The shoulder servo of a small robot arm stands upright, held only at its foot. This part covers its front; an identical one covers the back. Datum: shoulder axis, which runs along x; y away from the servo, z up.

- The servo's end faces are at x = ±16 and its front at y = 12.35. A raised band covers |y| < 6.3 on the end faces.
- Each end face has a free M2 hole at y = 10.25, z = −8.3.
- Lugs hold the servo's foot up to z = −29.75 and reach y = 13.05. The plate they rise from has its top at z = −39.1.
- The arm's fork swings past with its inner faces at x = ±19.65.
- At each end a horn of 10 mm radius turns on the shoulder axis, from x = ±16.5 out to ±19.5.
- One cover carries a glued lead clip, 5 × 12 mm, centred at x = 6, z = −27.
- No load beyond handling. 800 a year.

A shallow U, clipped over the servo and held by the two free holes, covers the front without a bracket of its own. I laser-cut and bend it from 1.2 mm aluminium, since it carries nothing. The two screw holes are drilled after bending: their edges lie 0.75 mm from the bends, and holes cut in the flat would be pulled oval.

The cheeks have 0.15 mm of play on the servo and reach back to y = 7.9, short of the raised band. Their outsides are at x = ±17.35. With a 1.6 mm screw head on top, 0.7 mm remains to the swinging fork. The cheeks' upper back corners are cut off at 45°, which clears the horns by 0.9 mm.

The lower lugs decide the rest. The cheeks stop at z = −29.2, just above them, while the front runs on down as a 28.7 mm wide skirt to z = −36.7, 2.4 mm above the plate. The front's inner face is at y = 13.4, so it passes the lugs by 0.35 mm.

A notch in the top edge and a 1.5 mm wide upright slot complete the front. The slot lies on the centreline and leaves flat metal for the lead clip beside it.

The model, in build123d:

```python
"""Shoulder cover. One before and one behind the shoulder servo. The origin is on the shoulder's axis.

Here y points the other way from the brief's: the cover lies at negative y, with its outside at -14.6.
"""

import math
from build123d import *

SHEET = 1.5
COVER = 1.2
M2_FREE = 2.4
FORK_PLAY = 0.15  # on each side of what slides into a bent fork or channel; the screws then draw the cheeks home
LARGE = dict(nose=10.1, tail=35.1, half=12.35, face=16, band=17.5, band_half=6.3, band_end=33.5, holes=(8.3, 32.75), across=10.25, seams=(5.5, -7.5), recess=0.2)
SHOULDER_COVER_FRONT, SHOULDER_COVER_TOP, SHOULDER_COVER_BOTTOM = 14.6, -5.6, -36.7
SHOULDER_COVER_HALF = LARGE["face"] + FORK_PLAY + COVER


def outline(*points):
    """A flat face through the points. A third number rounds that corner."""
    corners = []
    for before, here, after in zip(points[-1:] + points[:-1], points, points[1:] + points[:1]):
        at = Vector(*here[:2])
        if len(here) == 2:
            corners.append([at])
            continue
        back, on = (Vector(*before[:2]) - at).normalized(), (Vector(*after[:2]) - at).normalized()
        half = math.radians(back.get_angle(on)) / 2
        run, sag = here[2] / math.tan(half), here[2] / math.sin(half) - here[2]
        corners.append([at + back * run, at + (back + on).normalized() * sag, at + on * run])
    edges = []
    for corner, following in zip(corners, corners[1:] + corners[:1]):
        if len(corner) == 3:
            edges.append(Edge.make_three_point_arc(*corner))
        if (following[0] - corner[-1]).length > 1e-6:
            edges.append(Edge.make_line(corner[-1], following[0]))
    face = Face(Wire(edges))
    return face if face.normal_at().Z > 0 else -face


def mirrored_x(points):
    """The points, and their images in x = 0 on the way back."""
    return [*points, *((-p[0], *p[1:]) for p in reversed(points))]


def bent(points, t=SHEET):
    """The section of bent sheet. The points are the corners of one face, and the metal lies to their left."""
    line = [Vector(*p) for p in points]
    lefts = [Vector(a.Y - b.Y, b.X - a.X).normalized() for a, b in zip(line, line[1:])]
    near, far = [], []
    for at, a, b in zip(line, lefts[:1] + lefts, lefts + lefts[-1:]):
        other, turn = at + (a + b) * (t / (1 + a.dot(b))), a.cross(b).Z
        radii = ((), ()) if abs(turn) < 1e-9 else ((2 * t,), (t,)) if turn > 0 else ((t,), (2 * t,))
        near.append((at.X, at.Y, *radii[0]))
        far.append((other.X, other.Y, *radii[1]))
    return outline(*near, *reversed(far))


half, front, top, edge = SHOULDER_COVER_HALF, -SHOULDER_COVER_FRONT, SHOULDER_COVER_TOP, -7.9
with BuildPart() as cover:
    extrude(bent(mirrored_x([(-half, edge), (-half, front)]), COVER), amount=SHOULDER_COVER_BOTTOM)
    with BuildSketch(Plane.YZ):
        add(outline((front, top), (edge - 1.9, top), (edge, top - 1.9), (edge, -29.2, 1), (front, -29.2)))
        with Locations((-LARGE["across"], -LARGE["holes"][0])):
            Circle(M2_FREE / 2, mode=Mode.SUBTRACT)
    extrude(amount=half, both=True, mode=Mode.INTERSECT)
    skirt = half - 2.5 * COVER
    extrude(Plane.XZ.offset(-front) * outline(*mirrored_x([(skirt, -28), (skirt, SHOULDER_COVER_BOTTOM, 0.8)])), amount=-COVER)
    with BuildSketch(Plane.XZ.offset(-front)):
        add(outline(*mirrored_x([(6, top), (3.7, top - 3.2, 0.8)])))
        with Locations((0, -22)):
            SlotOverall(17.4, 1.5, rotation=90)
    extrude(amount=-COVER, mode=Mode.SUBTRACT)

result = cover.part
```
